Two plates clamp round a rotor hub and hold two free-swinging blades. Yours is the lower plate. Origin at the hub's centre, x along the blades, z up, mm.

- Hub: barrel 3.9 across, collars 2.2 across to x ±2.65, trunnions 1.2 across to x ±4.2. The grip rocks 20° each way on them.
- Upper plate: meets yours at z 0. Its 1.2 screws come down at x ±7.2 to z -2.6. Blind 2.12 holes at x ±13.8 run from z 0.8 to 1.25.
- Blades: root 1.4 thick, end radius 3.1, hole 2.2, centred at x ±13.8, z 0. They must fold at least 90° each way, then stop. Each pulls outward with 3 N at 3,000 rpm.
- Two links snap onto 1.9 balls at y ±7.8, z 0.

Knocks are routine. Two per toy, 1,000,000 a year.

Everything the blades and links need can be moulded into this plate, which saves two loose pins and two ball studs. PP takes the knocks.

The body is a block 1.7 mm thick with a 5.5 × 6.3 mm opening for the hub. At 20° of rock its lower edge still clears the barrel by nearly 0.5 mm. Half-round grooves of 1.4 mm hold the trunnions loosely.

Beyond the block, 0.9 mm cheeks run under the blades and leave a 1.6 mm gap with the upper plate. A 2 mm pin on each cheek passes the blade and enters the upper plate, so it is held at both ends. Even as a cantilever it sees only 3 × 0.8 / 0.785 = 3 MPa.

The block ends 0.15 mm from the blade's round end, and its corners stop the fold at about 93°.

Screw bosses, 3 mm across with 0.95 mm pilots, reach down to z -2.8. The balls stand on 0.9 mm necks that thicken toward the block.

The model, in CadQuery:

```python
"""Grip bottom."""

import math

import cadquery as cq

PIVOT_PLAY = 0.2
FLOAT = 0.1  # end float
SMALL_PILOT = 0.95
BOSS_D = 3
TRUNNION_D = 1.2
GRIP_TRUNNION_REACH = 4.2
GRIP_HALF, GRIP_END_R, GRIP_GAP, GRIP_T, GRIP_OPENING = 4.3, 2.7, 1.6, 0.9, (5.5, 6.3)
GRIP_BLOCK_HALF = 3.1
GRIP_POCKET_AT = (6.4, 2.2)
GRIP_POCKET = (5.4, 1.1)
GRIP_SCREW_X, GRIP_BOSS_Z = 7.2, -2.8
BLADE_PIVOT, BLADE_PIN_D, BLADE_PIN_SEAT = 13.8, 2, 0.45
BALL_REACH, BALL_D, STALK_D = 7.8, 1.9, 0.9
BLADE_EYE_R = 3.1
GRIP_BLOCK = BLADE_PIVOT - BLADE_EYE_R - 0.15


def grip_plate():
    """What both halves of a grip share, above z = 0: a block round the hub, and a cheek over each blade."""
    block = (
        cq.Workplane("XY")
        .moveTo(-GRIP_BLOCK, -GRIP_BLOCK_HALF)
        .threePointArc((0, -GRIP_HALF), (GRIP_BLOCK, -GRIP_BLOCK_HALF))
        .lineTo(GRIP_BLOCK, GRIP_BLOCK_HALF)
        .threePointArc((0, GRIP_HALF), (-GRIP_BLOCK, GRIP_BLOCK_HALF))
        .close()
        .extrude(GRIP_GAP / 2 + GRIP_T)
    )
    cheeks = (
        cq.Workplane("XY", origin=(0, 0, GRIP_GAP / 2))
        .slot2D(2 * BLADE_PIVOT + 2 * GRIP_END_R, 2 * GRIP_END_R)
        .extrude(GRIP_T)
    )
    opening = cq.Workplane("XY").rect(*GRIP_OPENING).extrude(5).edges("|Z").fillet(0.8)
    pockets = (  # cored out beside the screws
        cq.Workplane("XY")
        .rarray(2 * GRIP_POCKET_AT[0], 2 * GRIP_POCKET_AT[1], 2, 2)
        .slot2D(*GRIP_POCKET)
        .extrude(GRIP_GAP / 2)
    )
    return block.union(cheeks).cut(opening).cut(pockets).cut(grip_seat())


def grip_seat():
    return (
        cq.Workplane("YZ")
        .circle((TRUNNION_D + PIVOT_PLAY) / 2)
        .extrude(GRIP_TRUNNION_REACH + 0.5, both=True)
    )


def ball_stalk(root, root_d):
    """A ball at BALL_REACH on a thin neck, which thickens toward its root."""
    ball_r, stalk_r = BALL_D / 2, STALK_D / 2
    return (
        cq.Workplane("XY")
        .moveTo(0, root)
        .lineTo(root_d / 2, root)
        .lineTo(stalk_r, BALL_REACH - 2)
        .lineTo(stalk_r, BALL_REACH - math.sqrt(ball_r**2 - stalk_r**2))
        .threePointArc((ball_r, BALL_REACH), (0, BALL_REACH + ball_r))
        .close()
        .revolve(360, (0, 0, 0), (0, 1, 0))
    )


pins = (
    cq.Workplane("XY", origin=(0, 0, -GRIP_GAP / 2))
    .pushPoints([(-BLADE_PIVOT, 0), (BLADE_PIVOT, 0)])
    .circle(BLADE_PIN_D / 2)
    .extrude(GRIP_GAP + BLADE_PIN_SEAT - FLOAT)
    .faces(">Z")
    .edges()
    .chamfer(0.15)
)
grip = grip_plate().rotate((0, 0, 0), (1, 0, 0), 180).union(pins)

stalk = ball_stalk(GRIP_HALF + FLOAT, 1.3)
knee = cq.Workplane("XY").center(0, GRIP_HALF).rect(1, 1.6).extrude(-1.3)  # knee under the stalk
for side in (stalk.union(knee), stalk.union(knee).mirror("XZ")):
    grip = grip.union(side)

screws = cq.Workplane("XY").pushPoints([(-GRIP_SCREW_X, 0), (GRIP_SCREW_X, 0)])
grip = grip.union(screws.circle(BOSS_D / 2).extrude(GRIP_BOSS_Z))
grip = grip.cut(screws.circle(SMALL_PILOT / 2).extrude(5, both=True, combine=False))

result = grip
```
